In a servo's gear train, this wheel takes the drive from the motor and hands it to a small pinion fixed in its middle. Heights are from the wheel's underside.

- Driving gear: 13 teeth, module 0.3, 20°, profile shift +0.4, axis 12.3 mm away, reaching from -0.9 to +2.1 mm.
- Ratio: 5.3:1. Backlash in the mesh: 0.05 mm, half from each gear.
- Pinion to be carried: 12 teeth, module 0.4, profile shift +0.45. Its lower 1.6 mm is turned down to 5.2 mm over the teeth, below a shoulder of full teeth. It enters from above.
- Torque between the two: 0.14 N m at stall, reversing; up to 3,800 rpm.
- Above: another gear passes at +2.1 mm, and this one can rise by 0.2 mm.
- The wheel's teeth must run true to the pinion within 0.04 mm.
- Runs in grease. 20,000 a year.

The ratio asks for 69 teeth, and a profile shift of -0.4 matches the driving gear at 12.3 mm. The wheel is then 21.06 mm over the teeth.

Its thickness is 1.5 mm. With the 0.2 mm of float, that leaves 0.4 mm below the gear above. The tooth force is only 14 N, about 100 MPa in bending, so there is no need for a hardened case. I use 42CrMo4 bar that is already quenched and tempered. Nothing is heat treated after cutting, so a thin wheel can't warp.

The hole is broached to the form of the pinion's own teeth. Its outer diameter is 5.17 mm, a press fit of 0.03 mm on the turned-down tips that centres the wheel. The flanks act as keys, so the torque doesn't rely on the press fit. They need a little clearance, and it is least near mid-height, because the hole's flanks are straight and the pinion's are curved. Adding 0.8° to each flank would leave only about 0.001 mm there, and normal tooth tolerances would make them bind. I add 1.5°, which leaves about 0.03 mm. A lead-in at the top guides the pinion. The teeth are hobbed with the wheel held on this hole, which keeps them true to it.

CAD program (CadQuery, mm):

```python
"""First wheel."""

import math
import cadquery as cq

STAGE_1 = dict(module=0.3, pinion=13, wheel=69, pinion_shift=0.4, wheel_shift=-0.4)
STAGE_2 = dict(module=0.4, pinion=12, wheel=55, pinion_shift=0.45, wheel_shift=0.21)
PRESSURE_ANGLE = 20
BACKLASH = 0.05  # in each mesh, half off each gear
STEEL_PRESS = 0.03
WHEEL_1_T, SPIGOT_1_D = 1.5, 5.2


def polar(radius, degrees):
    return radius * math.cos(math.radians(degrees)), radius * math.sin(math.radians(degrees))


def tip_d(stage, which):
    return stage["module"] * (stage[which] + 2 + 2 * stage[which + "_shift"])


def root_d(stage, which):
    return stage["module"] * (stage[which] - 2.5 + 2 * stage[which + "_shift"])


def half_tooth(stage, which, radius):
    """Half the angle that an involute tooth spans at that radius."""
    module, teeth, angle = stage["module"], stage[which], math.radians(PRESSURE_ANGLE)
    thickness = module * (math.pi / 2 + 2 * stage[which + "_shift"] * math.tan(angle)) - BACKLASH / 2
    roll = math.acos(min(module * teeth / 2 * math.cos(angle) / radius, 1))
    return math.degrees(thickness / (module * teeth) + math.tan(angle) - angle - math.tan(roll) + roll)


def gear_outline(stage, which):
    """An involute spur gear with a tooth on +x."""
    root, tip, pitch = root_d(stage, which) / 2, tip_d(stage, which) / 2, 360 / stage[which]
    flank = [(r, half_tooth(stage, which, r)) for r in (root + (tip - root) * k / 6 for k in range(7))]
    outline = cq.Workplane("XY").moveTo(*polar(root, -flank[0][1]))
    for k in range(stage[which]):
        turn = k * pitch
        rising = [polar(r, turn - a) for r, a in flank]
        falling = [polar(r, turn + a) for r, a in reversed(flank)]
        outline = (
            outline.spline(rising[1:], includeCurrent=True)
            .threePointArc(polar(tip, turn), falling[0])
            .spline(falling[1:], includeCurrent=True)
            .threePointArc(polar(root, turn + pitch / 2), polar(root, turn + pitch - flank[0][1]))
        )
    return outline.close()


def toothed(teeth, inner_r, inner_half, outer_r, outer_half):
    """Straight-flanked teeth between two circles, one on +x; the halves are angles."""
    pitch = 360 / teeth
    outline = cq.Workplane("XY").moveTo(*polar(inner_r, -inner_half))
    for k in range(teeth):
        turn = k * pitch
        outline = (
            outline.lineTo(*polar(outer_r, turn - outer_half))
            .threePointArc(polar(outer_r, turn), polar(outer_r, turn + outer_half))
            .lineTo(*polar(inner_r, turn + inner_half))
            .threePointArc(polar(inner_r, turn + pitch / 2), polar(inner_r, turn + pitch - inner_half))
        )
    return outline.close()


def keyed_hole(stage, spigot_d):
    """A wheel's hole for its pinion's turned-down teeth."""
    inner, outer = root_d(stage, "pinion") / 2 + 0.3 * stage["module"], (spigot_d - STEEL_PRESS) / 2
    # 1.5 degrees on each flank keep the straight flanks about 0.03 mm off the pinion's curved ones
    return stage["pinion"], inner, half_tooth(stage, "pinion", inner) + 1.5, outer, half_tooth(stage, "pinion", outer) + 1.5


def lead_in(hole, mouth):
    """The cone that opens a keyed hole at its mouth, narrowing downwards."""
    _, inner, _, outer, _ = hole
    bottom = mouth - (outer - inner + 0.4)
    return (
        cq.Workplane("XZ")
        .polyline([(0, bottom), (inner - 0.2, bottom), (outer + 0.2, mouth), (0, mouth)])
        .close()
        .revolve(360, (0, 0), (0, 1))
    )


def make_first_wheel():
    hole = keyed_hole(STAGE_2, SPIGOT_1_D)
    return (
        gear_outline(STAGE_1, "wheel")
        .extrude(WHEEL_1_T)
        .cut(toothed(*hole).extrude(WHEEL_1_T))
        .cut(lead_in(hole, WHEEL_1_T))
    )


result = make_first_wheel()
```
